One leg of a rover's camera mast ends inside the body, at the left wall. This foot ties the two together; one a year.

Origin on the wall's inner face; x rearward, y into the body, z up.
- Wall: 2 mm sheet with 4.5 mm holes for M4 screws from outside, at (-13, 0) and (13, -6) in x and z. Its top edge slopes down rearward at the same rate, about 21 mm above the holes.
- Leg: an 8 mm aluminium tube whose end is centred at (0, 19, 1). From there it climbs, leaning 20 degrees rearward and 13 degrees into the body.

Free room is 34 mm each way along x and 45 mm into the body. The leg pushes or pulls with up to 100 N. The foot stands in full sun at 40 °C air, and a broken one should be replaced within a day.

The tube arrives at a compound angle. Printing makes that socket at no extra cost, where milling would need a tilted set-up, and a new foot takes hours. ASA is chosen because it stands sunlight.

The foot is a solid block, 42 mm along the wall, 34 mm deep and 30 mm high, with its inner corners rounded. The 8.3 mm socket follows the tube's angle and ends at mid-height, so the tube stands on about 15 mm of plastic. Some 15 mm of tube is held. Glued in, a 100 N pull gives 100 / (π × 8 × 15) = 0.27 MPa.

Two 5 mm holes, 10 mm deep, take melted-in M4 brass inserts, since screws would soon strip the plastic. They sit 13 mm to either side of the socket and stay clear of it.

It is printed with the socket upward, so the bore needs no support.

CAD program (CadQuery, mm):

```python
"""Left foot. It is screwed to the inside of the wall at y = 0."""

import cadquery as cq

BOX_HALF = 145
WALL_T = 2
INSIDE = BOX_HALF - WALL_T
MAST_AT = (330, 1014)
MAST_LEAN = 30
SLIP = 0.3
TRIPOD = [(180, 23), (-52, 15.5), (52, 15.5)]  # each leg's bearing and spread
LEG_ROOT_R = 26
TRIPOD_TUBES = {"Front upper tube": (16, 10, 328), "Front middle tube": (12, 240, 461), "Front lower tube": (8, 380, 628),
                "Rear upper tube": (16, 10, 295), "Rear lower tube": (12, 200, 430), "Rear foot tube": (8, 390, 490)}
INSERT_L = {4: 8, 8: 12}
REAR_FOOT, REAR_FOOT_AT, REAR_FOOT_SCREWS = (42, 34, 30), (178, 556), [(-13, 0), (13, -6)]

MAST = cq.Location((MAST_AT[0], 0, MAST_AT[1]), (0, 1, 0), MAST_LEAN)
MAST_LEGS = [cq.Location((0, 0, 0), (0, 0, 1), turn) * cq.Location((LEG_ROOT_R, 0, 0), (0, 1, 0), -spread)
             for turn, spread in TRIPOD]  # z up each leg, x outward
REAR_FEET = [cq.Location((REAR_FOOT_AT[0], side * INSIDE, REAR_FOOT_AT[1])) for side in (-1, 1)]


def leg_socket(foot, leg, name):
    d, _, bottom = TRIPOD_TUBES[name]
    mouth = foot.inverse * MAST * leg * cq.Location((0, 0, 60 - bottom))
    return cq.Workplane(cq.Plane(mouth)).circle((d + SLIP) / 2).extrude(-60)


length, depth, height = REAR_FOOT
screw_holes = cq.Workplane("XZ").pushPoints(REAR_FOOT_SCREWS).circle(5 / 2).extrude(-(INSERT_L[4] + 2))

result = (
    cq.Workplane("XY")
    .box(length, depth, height, centered=(True, False, True))
    .edges("|Z and >Y")
    .fillet(8)
    .cut(leg_socket(REAR_FEET[0], MAST_LEGS[1], "Rear foot tube"))
    .cut(screw_holes)
)
```
